Closes the underside of a robot's wrist, just above the welding torch, and keeps the torch flange's bearing in. Datum: the wrist's bottom face, z = 0, measured upwards into the wrist.

- Wrist: recess 122 mm across to z = 7, then a 100 mm bore. In the recess floor, six M4 threads, 9 mm deep, on a 111 mm circle.
- Bearing: outer ring 100 mm, from z = 17 up. It must be clamped against its seat above.
- Turning flange: 75 mm across up to z = 13, then 78 mm.
- A lip seal 75 × 90 × 8 mm is to be held here, and nothing may stand below z = 0.
- The drives above can tilt the flange with 260 N m: 250 from the forearm's roll and, square to it, 74 from the wrist's bend.
- Grease above; spatter, dust and splashes below.
- One per robot, 400 a year.

One ring does three jobs: it clamps the bearing, holds the seal and closes the bore. All its features are round, so it is turned from aluminium tube. The load allows that: 260 N m of tilt puts 4 × 260 / (6 × 0.111) = 1560 N on the worst screw, well below the 4000 N or so to which even a class 8.8 M4 is tightened.

- The flange is 121.6 mm across and flush with the wrist's bottom. The screw heads sink 4 mm into it.
- A spigot of 99.96 mm reaches up to the outer ring at z = 17. The flange stops 0.2 mm short of the recess floor, so the screws press on the bearing.
- The seal sits in a 90 mm bore, 9 mm deep, under a lip of 82 mm bore, which clears the turning flange by 3.5 mm. Above the lip the bore opens to 90 mm again, round the flange's 78 mm shoulder.
- An O-ring groove in the spigot closes the outer joint.

The model, in FreeCAD:

```python
"""Bearing cap. z = 0 is the wrist's centre; the brief's datum, the wrist's bottom face, is at z = -116 here. Up is the same."""

import math
import FreeCAD as App
import Part
from FreeCAD import Vector

LEAD = 0.5  # lead-in chamfer of bores and shaft ends
PLAY = 0.04  # comes off pilots and shafts that slide into a bore
NIP = 0.2  # gap that lets screws clamp a piece, or that keeps a second shoulder off it
RUBBER_THICK, SQUEEZED = 2, 1.6  # thickness of an O-ring, free and fitted
O_RING_GROOVE = 2.8
CLEAR = {3: 3.4, 4: 4.5, 5: 5.5, 6: 6.6, 8: 9, 10: 11, 12: 13.5}


def polar(r, angle):
    return (r * math.cos(math.radians(angle)), r * math.sin(math.radians(angle)))


def ring(pcd, count, start=0):
    return [polar(pcd / 2, start + 360 * k / count) for k in range(count)]


def rods(spots, d, a, b):
    return [Part.makeCylinder(d / 2, abs(b - a), Vector(x, y, min(a, b))) for x, y in spots]


def machine(part, features):
    """Cuts the holes, with the stock over them, into the part."""
    tools = []
    for spots, d, mouth, floor in features:
        out = 1 if mouth > floor else -1
        tools += rods(spots, d, mouth + out * 0.1, floor)
    return part.cut(tools)


def contour(steps, side):
    """(radius, z) along turned steps, with a chamfer on each outer corner. side: 1 outside, -1 in a bore."""
    points = []
    for k, (d, z0, z1) in enumerate(steps):
        for z, way, j in ((z0, 1, k - 1), (z1, -1, k + 1)):
            rise = side * (d - steps[j][0]) / 2 if 0 <= j < len(steps) else math.inf
            drop = min(LEAD, rise / 2)
            points += [(d / 2 - side * drop, z), (d / 2, z + way * drop)][::way] if rise > 0 else [(d / 2, z)]
    return points


def revolved(points):
    """A full turn about z of the outline through (radius, z)."""
    corners = [Vector(r, 0, z) for r, z in points]
    face = Part.Face(Part.makePolygon(corners + corners[:1]))
    return face.revolve(Vector(0, 0, 0), Vector(0, 0, 1), 360)


def turn(outside, inside):
    return revolved(contour(outside, 1) + contour(inside, -1)[::-1])


WRIST_BOTTOM = -116
J6_BEARING = (70, 100, 13)
J6_BEARING_Z = -99
CAP_Z = -109
CAP_SPOTS = ring(111, 6)
J6_LOWER_SEAL = (75, 90, 8)
# steps of (diameter, from z, to z), outside and inside
BEARING_CAP = (
    [(121.6, WRIST_BOTTOM, CAP_Z - NIP), (J6_BEARING[1] - PLAY, CAP_Z - NIP, J6_BEARING_Z)],
    [(J6_LOWER_SEAL[1], WRIST_BOTTOM, -107), (82, -107, -103), (90, -103, J6_BEARING_Z)],
)
CAP_GROOVE = (J6_BEARING[1] - 2 * SQUEEZED, -104)  # floor diameter and z of the O-ring's groove
# spots, diameter, mouth, floor
BEARING_CAP_CUTS = [
    (CAP_SPOTS, 8, WRIST_BOTTOM, WRIST_BOTTOM + 4),
    (CAP_SPOTS, CLEAR[4], WRIST_BOTTOM + 4, CAP_Z + 1),
]


def ring_groove(d, z):
    r0, r1 = d / 2, d / 2 + RUBBER_THICK
    z0, z1 = z - O_RING_GROOVE / 2, z + O_RING_GROOVE / 2
    return revolved([(r0, z0), (r1, z0), (r1, z1), (r0, z1)])


cap = turn(*BEARING_CAP)
cap = cap.cut(ring_groove(*CAP_GROOVE))
cap = machine(cap, BEARING_CAP_CUTS)

result = cap
Part.show(result)
```
